Design the stiffener that stands in front of and behind a robot's pedestal, two to a robot and 120 a year. The pedestal is a steel tube of 60 mm diameter, upright on a 4 mm steel plate. Measured from the tube's axis and the plate's top, the plate ends in an upturned edge whose inner face is 121 mm away and 20 mm high, with a 4 mm inside bend. An equipment plate lies 30 mm above. Someone may shove the camera unit on top with 250 N, 448 mm up, toward the front or the rear. The parts sit inside the body, where some damp gets in.

The shove gives 250 × 448 = 112 N m at the plate, which would flex badly under a bare tube. Two ribs share it, 56 N m each. A section 4 mm thick and 28 high has 523 mm³, so it sees 107 MPa even without help from the plate, under half the yield of S235.

The height of 28 mm leaves 2 mm below the equipment plate. It is kept full for the first 40 mm from the tube, where the moment is largest, and then falls to 20 mm to meet the top of the upturned edge. Running the rib right up to that edge ties the tube to the stiffest line of the plate. A 5 mm bevel at the lower corner clears the bend.

It is a flat laser-cut blank, welded to tube and plate in the same steel and powder coated with them.

The part in FreeCAD (millimetres):

```python
"""Short rib."""

import FreeCAD as App
import Part
from FreeCAD import Vector

THICK = 4
BRIDGE_Y = (-125, 125)
POST_D = 60
RIB_H = 28


def along_x(points, x0, x1):
    """Extrudes a polygon drawn in (Y, Z)."""
    corners = [Vector(x0, y, z) for y, z in points]
    face = Part.Face(Part.makePolygon([*corners, corners[0]]))
    return face.extrude(Vector(x1 - x0, 0, 0))


reach = BRIDGE_Y[1] - THICK
end = 20

r = POST_D / 2
rib = along_x([(r, 0), (reach - 5, 0), (reach, 5), (reach, end), (r + 40, RIB_H), (r, RIB_H)], -THICK / 2, THICK / 2)

result = rib
Part.show(result)
```
